When a drone lands hard, its 200 g battery slides forward with up to 20 N, and something on the deck must stop it before it hits the autopilot. The battery is 43 mm wide, and its end carries from 1 to 29 mm above the deck. Measured forward from the stopping face, the autopilot's end is 6 mm away and its underside 9.6 mm above the deck, and two damper balls leave 26 mm free between them. The deck is 1.6 mm thick and takes M3 screws from below. A 1 mm foam pad will be stuck to the stopping face. 2,000 a year are needed.

Nothing here needs a special shape: a 24 mm length of 15 × 15 × 2 mm aluminium angle does it, sawn and drilled with no tooling. One leg stands against the battery, and the other runs forward under the autopilot. At 24 mm wide it passes between the damper balls with 1 mm to spare on each side, and the 2 mm standing leg leaves 4 mm for the autopilot to swing.

The worst push is at the top edge, 13 mm above the bend: 20 × 13 = 260 N mm on 24 × 2² / 6 = 16 mm³ gives 16 MPa, far below the yield of 6063-T6. Two 3.2 mm holes, 14 mm apart and 9 mm from the stopping face, keep the piece from turning. With M3 × 8 screws and plain nuts the ends stand 6.4 mm above the deck, 3.2 mm under the autopilot.

The part in FreeCAD (millimetres):

```python
"""Battery stop. Cut from a 15 x 15 x 2 angle; its heel lies along x."""

import FreeCAD as App
import Part
from FreeCAD import Vector

SIDES = (1, -1)
SPACER_HOLE = 3.2
STOP_LEG = 15
STOP_T = 2
STOP_W = 24
STOP_HOLES = [(s * 7, 9) for s in SIDES]

profile = [(0, 0), (STOP_LEG, 0), (STOP_LEG, STOP_T), (STOP_T, STOP_T), (STOP_T, STOP_LEG), (0, STOP_LEG)]
points = [Vector(-STOP_W / 2, y, z) for y, z in profile]
stop = Part.Face(Part.makePolygon(points + points[:1])).extrude(Vector(STOP_W, 0, 0))
for x, y in STOP_HOLES:
    stop = stop.cut(Part.makeCylinder(SPACER_HOLE / 2, STOP_T, Vector(x, y, 0)))

result = stop
Part.show(result)
```
